Dough tends to stick to the smooth rollers of a pasta machine. Under each of the two rollers we want a part that peels the sheet off; that makes 100,000 a year.

Take the roller's axis as datum, x away from the nip and z up, in mm. The roller is 25 in diameter and 177.5 long, with 0.25 of end float each way. Its underside moves toward +x. One of the two rollers also shifts as the gap is set, up to 1.25 downward and 2.5 toward the nip, and the part must stay in contact throughout.

Two side plates, 1.2 thick and 180 apart inside, have round-ended slots of 4.2 × 1.5 at (19.3,-24.8) and (16.9,-30.9), both lying at 68° to x, and at (8.4,-34.6), lying along x. One plate is fitted last; earlier strips' tabs reach 3.6 past its inner face and yours must follow them. It touches food.

A rigid blade could not follow a roller that moves, so the part is its own spring: 0.3 mm strip of 301 spring stainless, folded in a progressive die.

A 24 mm leaf meets the roller near its lowest point, pointing against the motion. Its free shape reaches 0.9 mm into the roller, which would press the edge on with about 15 N over the whole width if the foot were rigid. The 15 mm leg behind the leaf is the same thin strip and bends too, which leaves at most 15 × 24 / (24 + 15) = 9 N. The tabs have play as well: each can shift 0.18 mm across its slot before the round ends stop it. The foot then turns about its lower fold, 10.5 mm from the uppermost tab, and the edge gives way by 0.18 × 24 / 10.5 = 0.4 mm. The other 0.5 mm keeps it on the roller, with at most 9 × 0.5 / 0.9 = 5 N. Where the moving roller bends it some 1.3 mm further, the stress is at most 3 × 190,000 × 0.3 × 2.2 / (2 × 24²) = 330 MPa, far below what spring strip bears.

Two further legs, 15 and 10 mm long, stiffen the foot and carry three tabs at each end. The leaf has none, so it bends over its full length. The tabs reach 2.6 mm past the plates' inner faces, so they enter last. Notches at the ends shorten the edge to 177 mm, which keeps it on the roller at either end of the roller's float while the strip sits centred.

The model, in OpenSCAD:

```openscad
// Scraper, drawn about the roller's axis: X points away from the nip, Y up (the brief's z) and Z along the roller.

$fn = 96;

function toward(start, length, heading) = start + length * [cos(heading), sin(heading)];

WIDTH = 180;
FLANGE_T = 1;
FLOAT = 0.25;
ROLL_END = WIDTH / 2 - FLANGE_T - FLOAT;
ROLL_D = 25;
STRIP_W = WIDTH - 2 * FLOAT;
TAB_POINT = 1.1;
FINGER_L = 7.5;
SCRAPER_T = 0.3;
SCRAPER_TOUCH = 264;
SCRAPER_L = 24;
SCRAPER_SLOPE = -22;
SCRAPER_SET = 0.9;  // its edge is drawn SCRAPER_SET into the roller
SCRAPER_TIP = toward(toward([0, 0], ROLL_D / 2 - SCRAPER_SET, SCRAPER_TOUCH), SCRAPER_T / 2, SCRAPER_SLOPE - 90);
SCRAPER_GAPS = [[-WIDTH / 2, FLOAT - ROLL_END], [ROLL_END - FLOAT, WIDTH / 2]];  // its edge ends within the roller

legs = [[SCRAPER_L, SCRAPER_SLOPE], [15, -112], [10, -180]];  // length, heading
tabs = [[1, 4.5], [1, 11], [2, 7]];  // leg, distance along it; no tab holds the leaf, which bends over its whole length
tab_width = 4.05;
tab_length = 2.6;
thickness = SCRAPER_T;
radius = 1.2;  // inside the bends

// The middle line of a folded strip.
function corners(start, i = 0) =
    i == len(legs) ? [start]
    : concat([start], corners(toward(start, legs[i][0], legs[i][1]), i + 1));

points = corners(SCRAPER_TIP);
headings = [for (leg = legs) leg[1]];
last = len(legs);
bend_r = radius + thickness / 2;  // of the middle line

// The centre of the bend between legs i - 1 and i.
function bend_centre(i) =
    toward(points[i], -bend_r / cos((headings[i] - headings[i - 1]) / 2),
           (headings[i - 1] + headings[i]) / 2 + 90);

// The line at a distance to the left of the middle line, with its bends rounded.
function face_line(distance, steps = $fn / 4) = concat(
    [toward(points[0], distance, headings[0] + 90)],
    [for (i = [1 : last - 1], k = [0 : steps])
        toward(bend_centre(i), bend_r + distance,
               headings[i - 1] + (headings[i] - headings[i - 1]) * k / steps + 90)],
    [toward(points[last], distance, headings[last - 1] + 90)]
);

// folded sheet, with every bend rounded on both faces
module sheet(length) {
    inner = face_line(-thickness / 2);
    outer = face_line(thickness / 2);
    linear_extrude(length, center = true)
        polygon(concat(inner, [for (i = [len(outer) - 1 : -1 : 0]) outer[i]]));
}

// outline of a pointed end tab, thicker than the sheet
module tab() {
    length = WIDTH + 2 * tab_length;
    rotate([90, 0, 0])
        linear_extrude(2 * thickness, center = true)
            hull() {
                square([tab_width - 2 * TAB_POINT, length], center = true);
                square([tab_width, length - 2 * TAB_POINT], center = true);
            }
}

difference() {
    // the sheet reaches past STRIP_W only at its tabs
    intersection() {
        sheet(WIDTH + 4 * tab_length);
        union() {
            cube([4 * SCRAPER_L, 4 * SCRAPER_L, STRIP_W], center = true);

            // pointed end tabs
            for (t = tabs)
                translate(toward(points[t[0]], t[1], headings[t[0]]))
                    rotate(headings[t[0]])
                        tab();
        }
    }

    // gaps at the ends of the scraping edge
    for (gap = SCRAPER_GAPS)
        translate([points[0][0], points[0][1], (gap[0] + gap[1]) / 2])
            rotate(headings[0])
                cube([2 * FINGER_L, 2 * thickness, gap[1] - gap[0]], center = true);
}
```
